The lid of an outdoor flight-controller case has to clamp the circuit board and leave its side sockets reachable. Datum: case centre, X forward, Y left, Z = 0 at the seam. The lower half is 48 x 34 mm with 6 mm corners, and a lip 0.95 mm thick and 1.2 mm high stands up from it, 1.15 mm in from the outside. The board's top is at Z = 1.6, with 2.4 mm holes at X = ±18, Y = ±11 over 8 mm deep pilot holes for 2.2 mm screws. Three sockets, 8.25 mm wide and 4.25 mm high, face out at X = 7.5 on both sides and X = -7.5 on the right; a 3 mm high USB socket is at X = -7.5 on the left. Board ears 9.4 mm wide carry all four into the walls. At each end the lower half has room for six servo plugs side by side, 15.24 mm wide in all, with their tops at Z = 0. The board also carries a barometer, which needs a vent. A 30 x 15 mm foam pad sticks on top, at the centre. Quantity: 10,000 yearly.

ASA, injection moulded, suits the sun and the volume. The lid is 8 mm high with a 1.5 mm roof, which leaves 0.65 mm above the tallest sockets.

Its rim is rebated to a 0.95 mm skirt that drops outside the lower half's lip with 0.2 mm of play. Each side port gets a doorway open to the seam, so the lid comes straight down over the sockets and no slide is needed in the mould. Doorways are 10 mm wide and end 0.3 mm above their socket.

Hollow posts in the corners press on the board at its four holes. Screw heads sit inside them on 1.5 mm of plastic. With 9.5 mm screws this puts 6.4 mm of thread into the lower half, and the heads end up 3.1 mm below the roof. The 4.6 mm head wells miss the foam pad, so the top stays flat under it.

CAD program (CadQuery, mm):

```python
"""Controller cover."""

import cadquery as cq

PLATE = 1.6
WALL = 1.5
CASE_DRAFT = 1
SCREW_HOLE = 2.4
HEAD_ROOM = 4.6
SIDE, LIP, LIP_H, LIP_PLAY = 2.1, 0.95, 1.2, 0.2    # the side walls overlap: each base's lip stands inside its lid's skirt
CASE = (48, 34)
CASE_R = 6
COVER_H = 8
CASE_SCREWS = [(x * (CASE[0] / 2 - CASE_R), y * (CASE[1] / 2 - CASE_R)) for x in (1, -1) for y in (1, -1)]
PIN_PITCH, PIN_COLUMNS = 2.54, 6                # standard servo ports, one a column: pulse, 5 V and ground from the top down
SIDE_PORTS = {"usb": (180, 7.5), "satellite": (180, -7.5), "power": (0, -7.5), "compass": (0, 7.5)}  # turn from the right side and place along it
EAR_W = 9.4
USB_H = 3
SOCKET = (8.25, 4.05, 4.25)


def case_plan(inset):
    """A case's outline at its seam, or a line inside it."""
    return cq.Sketch().rect(CASE[0] - 2 * inset, CASE[1] - 2 * inset).vertices().fillet(CASE_R - inset)


def case_block(height, edge, inset=0, floor=0):
    """The drafted outside of a case half, or with an inset and a floor the room in it."""
    return (
        cq.Workplane("XY")
        .placeSketch(case_plan(inset))
        .extrude(height - floor, taper=CASE_DRAFT)
        .faces(">Z")
        .edges()
        .fillet(max(edge - floor, 0.5))
    )


def at_screws(solid):
    """A copy of the solid at each case screw."""
    return cq.Workplane("XY").pushPoints(CASE_SCREWS).eachpoint(lambda loc: solid.moved(loc), True)


# a hollow lid with a rebate inside its rim
rebate = (
    cq.Workplane("XY")
    .placeSketch(case_plan(SIDE - LIP - LIP_PLAY))
    .extrude(LIP_H + LIP_PLAY, taper=CASE_DRAFT)
)
cover = case_block(COVER_H, 1.5).cut(case_block(COVER_H, 1.5, SIDE, WALL)).cut(rebate)

# the board is sunk in the cover: its hollow posts hide the screw heads
post_r = CASE_R - SIDE + 0.1
post = cq.Solid.makeCone(post_r, post_r + 0.1, COVER_H - PLATE - 1, pnt=cq.Vector(0, 0, PLATE))
head_room = cq.Solid.makeCone(
    HEAD_ROOM / 2 - 0.1, HEAD_ROOM / 2, COVER_H - PLATE - WALL, pnt=cq.Vector(0, 0, PLATE + WALL)
)
screw_holes = cq.Workplane("XY").pushPoints(CASE_SCREWS).circle(SCREW_HOLE / 2).extrude(COVER_H)
cover = cover.union(at_screws(post)).cut(screw_holes).cut(at_screws(head_room))


def doorway(x, y, width, height, turn):
    """The cutter for an opening in the wall at -Y, turned about the middle of the case."""
    return (
        cq.Workplane("XY", origin=(x, y, -2 * LIP_H))
        .rect(width, 3 * SIDE)
        .extrude(height + 2 * LIP_H, taper=CASE_DRAFT)
        .rotate((0, 0, 0), (0, 0, 1), turn)
    )


# openings for the servo plugs at both ends, which also vent the barometer, and for the side ports
for turn in (90, 270):
    cover = cover.cut(doorway(0, -CASE[0] / 2, PIN_COLUMNS * PIN_PITCH + 0.8, 0.3, turn))
for name, (turn, x) in SIDE_PORTS.items():
    height = PLATE + 0.3 + (USB_H if name == "usb" else SOCKET[2])
    cover = cover.cut(doorway(x, -CASE[1] / 2, EAR_W + 0.6, height, turn))

result = cover
```
